A relay socket hangs on a 35 mm rail by fixed hooks above; this part holds the lower lip and lets go when a screwdriver pulls it down. Take y from the socket's lower end and z from its back, in mm.

- Guide: a channel 7.2 wide, z 0 to 3.4, open to the back. Side grooves widen it to 9.5 between z 1.6 and 3.4, and end at y 14.7.
- End wall: inner face at y 2.3, with a 7.2 wide opening for the part.
- Spring: 2.8 across, 11.5 long, axis at z 1.9. A fixed tooth, 1.4 wide, holds its lower end at y 2.3. It pushes the part up with 5.7 N, and 13 N after 2.3 of travel.
- Rail lip: front face at z 3.6. Its edge is at y 16.2 if 1 thick, 16.0 if 1.5 thick.
- Screwdriver: blade up to 4 wide, 50 N against the stop.

It must snap over the lip by itself. It may stand 10 below the socket. Dry cabinet, 500,000 a year.

The part slides in a plastic guide without grease, so I mould it in acetal. The body is 6.8 wide and 3.3 thick, which leaves 0.2 at each side.

The nose reaches y 17.7. Its ramp lets the lip push it down, and a 20° wedge behind it bears on the lip's edge. On a thin lip it rests 0.3 below its upper stop and catches 17.7 - 0.3 - 16.2 = 1.2; on a thick one, 1.0.

Shoulders 9.2 wide and 1.6 thick run in the grooves from y 4.6 to 14.7. They stop on the end wall after 2.3, when either lip is free. There 50 N gives 50 / (2 x 1.0 x 1.6) = 16 MPa.

A nest 3.0 wide holds the spring before assembly, and a 1.8 slit lets the tooth in behind it. The tail stands 4 below the socket, with an eye 4.8 wide for the blade.

The part in FreeCAD (millimetres):

```python
"""Latch."""

import math
import FreeCAD as App
import Part
from FreeCAD import Vector

LENGTH = 80
DRAFT = 0.5
PLAY = 0.2
SLOPE = math.tan(math.radians(DRAFT))
LOW = 19
Y_TOP = 58.7 + 7.9 * 2
Y_COMMON = LENGTH - Y_TOP
PAD_SINK = 9.5
PAD_W = 6
REAR = LOW - PAD_SINK
POCKET = PAD_W + 0.25
END = Y_COMMON - POCKET / 2 - REAR * SLOPE
RAIL_LOWER = 15.7
RAIL_FLOOR = 3.6
HOOK_H = RAIL_FLOOR - 1.6
WEDGE = math.tan(math.radians(20))
LATCH_W, LATCH_TAIL, EYE_D, EYE_Y = 6.8, 4, 4.8, -0.6
ROOF, STROKE, WING_W, WING_T, WING_END = 3.4, 2.3, 9.2, 1.6, 14.7
LATCH_T, NOSE_ROOT, NOSE, NOSE_LEAD, RAMP_L, RAMP_H = ROOF - PLAY / 2, RAIL_LOWER + 1, 1, 0.15, 1.8, 1.6
SPRING_D = 2.8
SPRING_L = 11.5
TOOTH_W = 1.4
NEST_W, NEST_Y, NEST_FLOOR, SLIT_W = SPRING_D + PLAY, END - 0.3, 0.8, TOOTH_W + 2 * PLAY


def box(left, right, lower, upper, foot, top):
    return Part.makeBox(right - left, upper - lower, top - foot, Vector(left, lower, foot))


def prism(profile, width):
    points = [Vector(-width / 2, y, z) for y, z in profile]
    section = Part.Face(Part.makePolygon(points + points[:1]))
    return section.extrude(Vector(width, 0, 0))


tip = NOSE_ROOT + NOSE
# nose: ramp, catch face with a self-locking lead, and the wedge that bears on the rail's edge
latch = prism([(-LATCH_TAIL, 0), (tip - RAMP_L, 0), (tip, RAMP_H), (tip, HOOK_H - NOSE_LEAD), (NOSE_ROOT, HOOK_H),
               (NOSE_ROOT - WEDGE * (LATCH_T - HOOK_H), LATCH_T), (-LATCH_TAIL, LATCH_T)], LATCH_W)
wings = box(-WING_W / 2, WING_W / 2, END + STROKE + LATCH_T * SLOPE, WING_END, LATCH_T - WING_T, LATCH_T)
latch = latch.fuse(wings).removeSplitter()
# the nest holds the spring between its ends until the housing's tooth enters the slit
latch = latch.cut(box(-NEST_W / 2, NEST_W / 2, NEST_Y, END + SPRING_L, NEST_FLOOR, LATCH_T))
latch = latch.cut(box(-SLIT_W / 2, SLIT_W / 2, EYE_Y, END + SPRING_L, 0, LATCH_T))
# screwdriver eye
half_chord = math.sqrt((EYE_D / 2) ** 2 - EYE_Y ** 2)
left, right = Vector(-half_chord, 0, 0), Vector(half_chord, 0, 0)
arc = Part.Arc(left, Vector(0, EYE_Y - EYE_D / 2, 0), right).toShape()
chord = Part.LineSegment(right, left).toShape()
eye = Part.Face(Part.Wire([arc, chord])).extrude(Vector(0, 0, LATCH_T))
latch = latch.cut(eye).removeSplitter()

result = latch
Part.show(result)
```
